We need the closed underside of a 23 x 12 mm micro servo with R 0.9 corners, 4,000 a year. Measure z from its outer bottom face and x from mid-length towards the lead. The middle case meets it at z 7.25 and dips in two ribs, 10.56 over their outer faces, at x 3.5 to 7.2 and 1.2 deep. A 12 mm motor stands at x -5.15, the underside of its body at z 3.5.

A 0.8 mm board, 10.2 wide, lies with its underside at z 2.3 and needs 1.5 free below it for components, above a 0.1 insulating film that is glued to the cup's floor. The motor's soldered tabs fix its height at that end; a rubber foot presses it down at the other. The lead's rubber neck, 4.8 wide and 2.4 high, enters at the lead end just under the joint and must be squeezed by 0.2. Four M1.2 countersunk screws with 1.8 heads come from below at 20.7 x 9.7. Use is dry, with vibration.

The motor is as wide as the servo, so walls vanish beside it whatever the process. Milling from 6061-T6 in two set-ups, then clear anodising, suits 4,000 a year without a casting die.

The floor is 0.6 thick and carries the 0.1 film, which leaves 1.6 under the board. The board's lead end rests on a 0.7 wide ledge at z 2.3. Under the motor the ledge drops by 0.2, because the soldered tabs set the height there and a second support would fight them.

The motor's clearance bore is 12.1. Two slots, 3 wide from z 3.3 up, take away the feather edge where it breaks through; 0.14 of wall is left at their edges. The bay is 10.6 wide, so the ribs of the middle case locate the cup with 0.02 play a side.

The notch for the neck is 4.8 x 2.2, which gives the squeeze. Countersinks of 2.3 sink the screw heads 0.15 below the face.

The part in CadQuery (millimetres):

```python
"""Bottom cup."""

import math
import cadquery as cq

LENGTH, WIDTH, CORNER = 23, 12, 0.9
CUP_TOP = 7.25
BOTTOM_CHAMFER = 0.4
SLOT_W = 3
SLOT_BOTTOM = 3.3
LEAD_IN = 0.3
MOTOR_X = -5.15
MOTOR_RELIEF = 12.1
SCREW_X, SCREW_Y = 20.7, 9.7
SCREW_HOLE = 1.3
SINK_D = 2.3
BAY_END, BAY_DIAGONAL, BAY_CORNER = 10.75, 13.5, 2.2
CUP_BAY_Y, LEDGE_W, FLOOR = 5.3, 0.7, 0.6
BOARD_Z = 2.3
BOARD_PLAY = 0.2
RELIEF_Z = BOARD_Z - BOARD_PLAY
RELIEF_X = 0
NECK_W = 4.8
NECK_H = 2.2
NECK_L = 0.8
BOOT_Z = CUP_TOP - NECK_H / 2


def level(z):
    return cq.Workplane("XY", origin=(0, 0, z))


def bay(z, half_width, inset=0):
    """A room from z up whose cable end is cut back round the screws; it ends in a half round about the motor."""
    y, end, diagonal = half_width - inset, BAY_END - inset, BAY_DIAGONAL - inset * math.sqrt(2)
    return (
        level(z)
        .moveTo(MOTOR_X, -y)
        .lineTo(diagonal - y, -y)
        .lineTo(end, end - diagonal)
        .lineTo(end, diagonal - end)
        .lineTo(diagonal - y, y)
        .lineTo(MOTOR_X, y)
        .threePointArc((MOTOR_X - y, 0), (MOTOR_X, -y))
        .close()
        .extrude(CUP_TOP)
        .edges("|Z")
        .edges("not <X")
        .fillet(BAY_CORNER)
    )


def oval(z, x0, x1, radius, height):
    return level(z).center((x0 + x1) / 2, 0).slot2D(x1 - x0 + 2 * radius, 2 * radius).extrude(height)


cup = (
    cq.Workplane("XY")
    .box(LENGTH, WIDTH, CUP_TOP, centered=(True, True, False))
    .edges("|Z")
    .fillet(CORNER)
    .faces("<Z")
    .edges()
    .chamfer(BOTTOM_CHAMFER)
)

# the boot's foot clamps the board's cable end on this ledge
cup = cup.cut(bay(BOARD_Z, CUP_BAY_Y))
cup = cup.newObject(cup.faces(">Z").val().innerWires()).edges().chamfer(LEAD_IN)

# the ledge is relieved under the motor, which sets the board's height there
cup = cup.cut(oval(RELIEF_Z, MOTOR_X, RELIEF_X, CUP_BAY_Y, BOARD_Z - RELIEF_Z))
cup = cup.cut(bay(FLOOR, CUP_BAY_Y, LEDGE_W))

# room for the motor, and its two slots
motor = level(SLOT_BOTTOM).center(MOTOR_X, 0)
cup = cup.cut(motor.circle(MOTOR_RELIEF / 2).extrude(CUP_TOP))
cup = cup.cut(level(SLOT_BOTTOM).center(MOTOR_X, 0).rect(SLOT_W, 2 * WIDTH).extrude(CUP_TOP))

# notch for the boot
cup = cup.cut(cq.Workplane("XY").box(4 * NECK_L, NECK_W, NECK_H).translate((LENGTH / 2, 0, BOOT_Z)))

# screw holes
cup = (
    cup.faces("<Z")
    .workplane(origin=(0, 0, 0))
    .rarray(SCREW_X, SCREW_Y, 2, 2)
    .cskHole(SCREW_HOLE, SINK_D, 90)
)

result = cup
```
